The next link of a robot bolts to this part, which turns with a hollow shaft and passes a 45 mm cable bundle. Heights count from its underside: there it lies on a 124 collar, 5.5 thick, with six M4 threads on a 111 circle from 0 degrees and a 3 mm dowel on the same circle at 30, centred by a 71 nose 2 high, while a fixed sleeve inside the nose reaches up to 2.5 and must not be touched. On top the link brings a 98 spigot 2.5 high, twelve M4 screws on a 116 circle from 15 degrees and a 4 mm pin at 90, with 2,000 N downward, 1,700 N sideways, 42 N m of tilt and 15 N m of torque. We make 400 a year.

Threads that are used again and again, and a precise recess, call for steel; C45 is turned and drilled.

The ring is 9.5 high. Its top recess is 98 H7 and 3 deep, so the link seats on the rim and not on the spigot's end. Underneath, a 71 pocket 3 deep fits the nose and leaves 0.5 over the fixed sleeve. Between the two remains a web of 3.5, with a 50 bore for the cables.

At the collar the tilt is 42 + 1,700 × 0.0095 = 58 N m, so the worst of the six screws takes 4 × 58 / (6 × 0.111) = 350 N. Their heads are sunk 0.3 below the face. The link's threads go right through the rim; a screw reaching deeper than 9.5 would push the ring off its collar.

The part in CadQuery (millimetres):

```python
"""Large output ring. The face that the next link is bolted to. Origin: the middle of its underside."""

from math import cos, radians, sin
import cadquery as cq

bore = 50
# output
collar_d = 124
ring_h = 9.5
recess_d = 98  # H7 pilot for the next link
recess_h = 3
ring_bolts_circle, ring_bolts_count = 111, 6
load_bolts_circle, load_bolts_count, load_bolts_start, load_bolts_m = 116, 12, 15, 4  # threads for the next link
ring_dowel_angle = 30
pin_d = 4  # H7 holes that clock the links on both sides
load_pin_angle = 90
seal_d = 63
# M4 screws
clearance, counterbore, head_h = 4.5, 8, 4

EDGE, LEAD, ROOT = 0.3, 0.5, 0.4  # broken edge, lead-in, radius in a turned corner
RUNNING_GAP = 0.5  # between turning and fixed metal
NOSE_H = 2  # the output ring's pilot on the shaft
DOWEL_D = 3
DOWEL_IN = 5
DOWEL_DEPTH = DOWEL_IN + 0.5

nose_d = seal_d + 8
floor, pocket = ring_h - recess_h, NOSE_H + 2 * RUNNING_GAP


def polar(diameter, angle):
    return diameter / 2 * cos(radians(angle)), diameter / 2 * sin(radians(angle))


inner = cq.selectors.RadiusNthSelector(0)
outer = cq.selectors.RadiusNthSelector(-1)

ring = (
    cq.Workplane("XZ")
    .polyline([
        (nose_d / 2, 0), (collar_d / 2, 0), (collar_d / 2, ring_h), (recess_d / 2, ring_h), (recess_d / 2, floor),
        (bore / 2, floor), (bore / 2, pocket), (nose_d / 2, pocket),
    ])
    .close()
    .revolve(360, (0, 0, 0), (0, 1, 0))
)

# edges broken, inside corners rounded
ring = ring.faces(">Z").edges().chamfer(LEAD)
ring = ring.faces("<Z").edges(inner).chamfer(LEAD)
ring = ring.faces("<Z").edges(outer).chamfer(EDGE)
ring = ring.faces("|Z").faces(">Z[-2]").edges(outer).fillet(ROOT)
ring = ring.faces("|Z").faces(">Z[-2]").edges(inner).chamfer(1)
ring = ring.faces("|Z").faces("<Z[-2]").edges(outer).fillet(ROOT)
ring = ring.faces("|Z").faces("<Z[-2]").edges(inner).chamfer(EDGE)

ring = (
    ring.faces(">Z").workplane(origin=(0, 0, ring_h))
    .polarArray(ring_bolts_circle / 2, 0, 360, ring_bolts_count)
    .cboreHole(clearance, counterbore, head_h + 0.3)
    .faces(">Z").workplane(origin=(0, 0, ring_h))
    .polarArray(load_bolts_circle / 2, load_bolts_start, 360, load_bolts_count)
    .hole(load_bolts_m)  # tapped through
    .faces(">Z").workplane(origin=(0, 0, ring_h))
    .pushPoints([polar(load_bolts_circle, load_pin_angle)])
    .hole(pin_d, DOWEL_DEPTH)  # reamed
)

ring_dowel = (
    cq.Workplane("XY")
    .pushPoints([polar(ring_bolts_circle, ring_dowel_angle)])
    .circle(DOWEL_D / 2)
    .extrude(DOWEL_DEPTH)
)

result = ring.cut(ring_dowel)
```
